This piece joins a robot's downward-facing wrist to the column of a hanging bag gripper, and 12 are needed a year. Measured from the common axis, the wrist face is 200 mm across, with six M10 threads on a 160 mm circle starting at 0°, a 100 mm centring recess 8 mm deep, and a hole for a 10 mm pin 80 mm out at 90°; below stands a 6061 aluminium tube of 130 mm outside and 118 mm bore, its end at most 60 mm from the wrist face. The screws enter from below, outside the tube, on washers 21 mm wide, and the joint carries 1.5 kN of weight and 0.6 kN m of bending.

The tube is 6061, so the flange is too, and the two are welded. Welding softens this alloy. A neck of 130 mm diameter and 25 mm length therefore keeps the weld away from the screw seats.

The piece is turned from a sawn disc. A 117.6 × 5 mm spigot centres it in the tube, and a 99.96 × 6 mm pilot centres it in the wrist. The bolt circle and pin hole are cut after welding, so distortion does not shift them.

The plate is 200 mm across and 20 mm thick, with 11 mm holes. Bending puts 4 × 600 / (6 × 0.16) = 2.5 kN on the most loaded screw. A washer's inner edge lies at 69.5 mm radius and the neck's root ends at 67 mm, so the washers sit flat. The 86 mm bore saves weight.

The part in CadQuery (millimetres):

```python
"""Wrist flange; z = 0 is the plate's underside, where the washers sit, and the wrist face lies at z = 20."""

import math
import cadquery as cq


def polar(radius, angle):
    return radius * math.cos(math.radians(angle)), radius * math.sin(math.radians(angle))


CLEARANCE = {4: 4.5, 5: 5.5, 6: 6.6, 8: 9, 10: 11, 12: 13.5}
DOWEL_GRIP = 0.02
COLUMN_D = 130
COLUMN_WALL = 6
NECK_H, NECK_ROOT = 25, 2  # the flange's neck keeps the weld's soft zone away from the screws
TUBE_SEAT_D, TUBE_SEAT_H = COLUMN_D - 2 * COLUMN_WALL - 0.4, 5
WRIST_D, WRIST_T, WRIST_PCD, WRIST_PILOT_D, WRIST_PIN_D, WRIST_BORE = 200, 20, 160, 100, 10, 86
PILOT_H = 6
PILOT_PLAY = 0.04
WRIST_SCREWS, WRIST_PIN_AT = [polar(WRIST_PCD / 2, 60 * k) for k in range(6)], (0, WRIST_PCD / 2)


def section(points):
    """The half section of a turned piece, from (diameter, z) corners."""
    return cq.Workplane("XZ").polyline([(d / 2, z) for d, z in points]).close()


def flange_corners(outside, thickness, bore, under, over, neck=0):
    """A flange with a pilot (diameter, height) on each face; the lower one may stand on a neck as wide as the column."""
    (d0, h0), (d1, h1) = under, over
    top, bottom = thickness + h1, -neck - h0
    root = [(COLUMN_D, -neck), (COLUMN_D, -NECK_ROOT), (COLUMN_D + 2 * NECK_ROOT, 0)] if neck else []
    return [
        (bore, bottom), (d0 - 2, bottom), (d0, bottom + 1), (d0, -neck), *root, (outside - 2, 0), (outside, 1), (outside, thickness - 1),
        (outside - 2, thickness), (d1, thickness), (d1, top - 1), (d1 - 2, top), (bore, top),
    ]


WRIST_CORNERS = flange_corners(WRIST_D, WRIST_T, WRIST_BORE, (TUBE_SEAT_D, TUBE_SEAT_H), (WRIST_PILOT_D - PILOT_PLAY, PILOT_H), NECK_H)

screw_holes = cq.Workplane("XY").pushPoints(WRIST_SCREWS).circle(CLEARANCE[10] / 2).extrude(WRIST_T)
pin_hole = cq.Workplane("XY").center(*WRIST_PIN_AT).circle((WRIST_PIN_D - DOWEL_GRIP) / 2).extrude(WRIST_T)

flange = (
    section(WRIST_CORNERS)
    .revolve(360, (0, 0, 0), (0, 1, 0))
    .cut(screw_holes)
    .cut(pin_hole)
)

result = flange
```
